- Ties a small cap to a dispenser's outlet, so that it hangs there when pulled off.
- Datum: the mouth of the outlet's tube nut, on the nut's horizontal axis.
- Fixed end: round a 19.9 mm core, in the 2 mm gap between the housing and the nut's mouth. The nut is 23.5 mm outside, and the strap shouldn't show beyond it except where it leaves.
- Cap end: 68 mm ahead of the datum and 44 mm below the axis when closed, leaning 7°. The cap is 6.8 mm across, with a 7.6 mm flange above a 1 mm seat, and narrows to 6.5 mm below it.
- The cap is pulled 12 mm down to clear the pipe, many times a day. Up to 15 N may pass through the strap.
- There should be something for a finger to pull.
- Drips of acid; steam at 121 °C. 5,000 a year.

A strap moulded flat and bent into place would be under strain all day and would take a set in steam. At a 20 mm bend, a 1 mm strip is stretched by 0.5/20 = 2.5%. I mould it in the curve in which it hangs, so that it is at rest with the cap on.

Polypropylene bears repeated flexing. The strip is 3 × 1 mm and about 85 mm long, thin enough to follow the cap.

The large eye has a 20.3 mm hole and is 23.1 mm outside, just within the nut. Being 1 mm thick in a 2 mm gap, it can swing round the core. Its two sides are the weakest place: 15 N over 2 × 1.4 mm² is 5.4 MPa of plain pull. But a plain 3 mm strip would pull at one spot and bend the eye. A free ring would bear 15 × 10.85/π = 52 N·mm on 1 × 1.4²/6 = 0.33 mm³, or about 160 MPa, where polypropylene yields at some 30 MPa, and the core would prop it only after 0.4 mm of play. So the strip flares into the eye at a tangent on each side, from 3 mm wide at 17 mm below the axis to 18 mm wide at 7 mm below it. The flare shows only below the nut, where the strap leaves.

The flare's edges rise 4 for every 3 across, so each side is pulled with 15/(2 × 0.8) = 9.4 N, or 6.7 MPa. The core props the eye's upper half. Below that, some 9 mm of each side is still bowed between core and flare, and bears about 9.4 × 9²/(12 × 10.85) = 5.8 N·mm, or 18 MPa. Together that is some 25 MPa: below yield, but not by much, so the large eye has to be tested at 15 N.

The small eye has a 6.7 mm hole that grips the cap under its flange. A rounded tab 5 mm wide, on the side away from the strip, gives a finger hold. Pulled straight down, it draws the eye away from the flange. On a plain cap only the eye's 0.1 mm grip would resist, and that stretch of 0.1/6.7 = 1.5% relaxes in steam. The eye would then slide down off the cap, which would stay on the pipe. So I ask the cap's designer for a 7.2 mm bead just under the seat; the strap depends on it.

The hole is 6.7 mm at its foot, which meets the bead, and 7.0 mm at its top edge. The other way up, the 7.0 mm foot would catch the bead by only 0.1 mm a side, and the hole's slope would help it over. With the narrow edge at the foot, the eye still catches by 0.2 mm a side when it has relaxed to the cap's 6.8 mm. It stretches by 0.5/6.7 = 7.5% to snap over the bead once. Its hold at 15 N has to be tested.

Each eye has its own core in the tool.

The part in CadQuery (millimetres):

```python
"""Strap. The origin is on the nut's axis, 14 mm ahead of the nut's mouth; x points ahead and z up."""

from math import cos, radians, sin, tan
import cadquery as cq

PRESS = 0.1
DRAW = 0.5
CORE_D = 20
NUT_D = 23.5
CORE_END = 13.5
HOLDER_X = CORE_END + DRAW
BEND_X = 48.5
BEND_ANGLE = 83
TIP_AT = 49.5
TIP_CAP_D = 6.8
TIP_CAP_DEPTH = 6
STRAP_W = 3
STRAP_T = 1
FLARE_W = 18  # where the strip runs into the sides of the large eye
FLARE_TOP = 7  # both below the nut's axis
FLARE_FOOT = 17


def route(corners):
    """Straights and arcs through corners (x, y, z, radius), from the first to the last."""
    points = [cq.Vector(*c[:3]) for c in corners]
    path = cq.Workplane("XZ").moveTo(points[0].x, points[0].z)
    for before, corner, after, c in zip(points, points[1:], points[2:], corners[1:]):
        a, b = (corner - before).normalized(), (after - corner).normalized()
        leg = c[3] * tan(a.getAngle(b) / 2)
        start, end = corner - a * leg, corner + b * leg
        path = path.lineTo(start.x, start.z).tangentArcPoint((end.x, end.z), relative=False)
    return path.lineTo(points[-1].x, points[-1].z).wire()


def down_guide(distance):
    """A point on the axis of the pipe's end, which the cap closes, measured from where it crosses the nut's axis."""
    return cq.Vector(BEND_X + distance * cos(radians(BEND_ANGLE)), 0, -distance * sin(radians(BEND_ANGLE)))


GUIDE_WAY = down_guide(1) - down_guide(0)
STRAP_X = -HOLDER_X - STRAP_T / 2
STRAP_EYE = cq.Plane(down_guide(TIP_AT - TIP_CAP_DEPTH + 0.4 + STRAP_T / 2), (0, 1, 0), GUIDE_WAY * -1)

along = STRAP_EYE.yDir
corners = [
    (STRAP_X, 0, -CORE_D / 2 - 0.5),
    (STRAP_X, 0, -31, 20),
    (*(STRAP_EYE.origin + along * 26).toTuple(), 50),
    (STRAP_EYE.origin + along * (TIP_CAP_D / 2 + 0.5)).toTuple(),
]
band = cq.Workplane("XY", origin=corners[0]).rect(STRAP_T, STRAP_W).sweep(route(corners))

ring = (
    cq.Workplane("YZ", origin=(STRAP_X, 0, 0))
    .circle(NUT_D / 2 - 0.2)
    .circle(CORE_D / 2 + 0.15)
    .extrude(STRAP_T / 2, both=True)
)

# Leads the pull into the ring's sides; its upper edge lies within the ring
flare = (
    cq.Workplane("YZ", origin=(STRAP_X, 0, 0))
    .moveTo(-STRAP_W / 2, -FLARE_FOOT)
    .lineTo(STRAP_W / 2, -FLARE_FOOT)
    .lineTo(FLARE_W / 2, -FLARE_TOP)
    .threePointArc((0, -CORE_D / 2 - 1), (-FLARE_W / 2, -FLARE_TOP))
    .close()
    .extrude(STRAP_T / 2, both=True)
)

eye = cq.Workplane(STRAP_EYE).circle(TIP_CAP_D / 2 + 1.8).extrude(STRAP_T / 2, both=True)
tab = (
    cq.Workplane(STRAP_EYE)
    .center(0, -TIP_CAP_D / 2 - 1.5)
    .slot2D(9, 5, 90)
    .extrude(STRAP_T / 2, both=True)
)
# Narrowest at its foot, which catches on the bead under the cap's seat
cap_hole = cq.Solid.makeCone(
    (TIP_CAP_D - PRESS) / 2,
    (TIP_CAP_D - PRESS) / 2 + STRAP_T * tan(radians(9)),
    STRAP_T,
    STRAP_EYE.origin - STRAP_EYE.zDir * (STRAP_T / 2),
    STRAP_EYE.zDir,
)

result = band.union(ring).union(flare).union(eye).union(tab).cut(cap_hole)
```
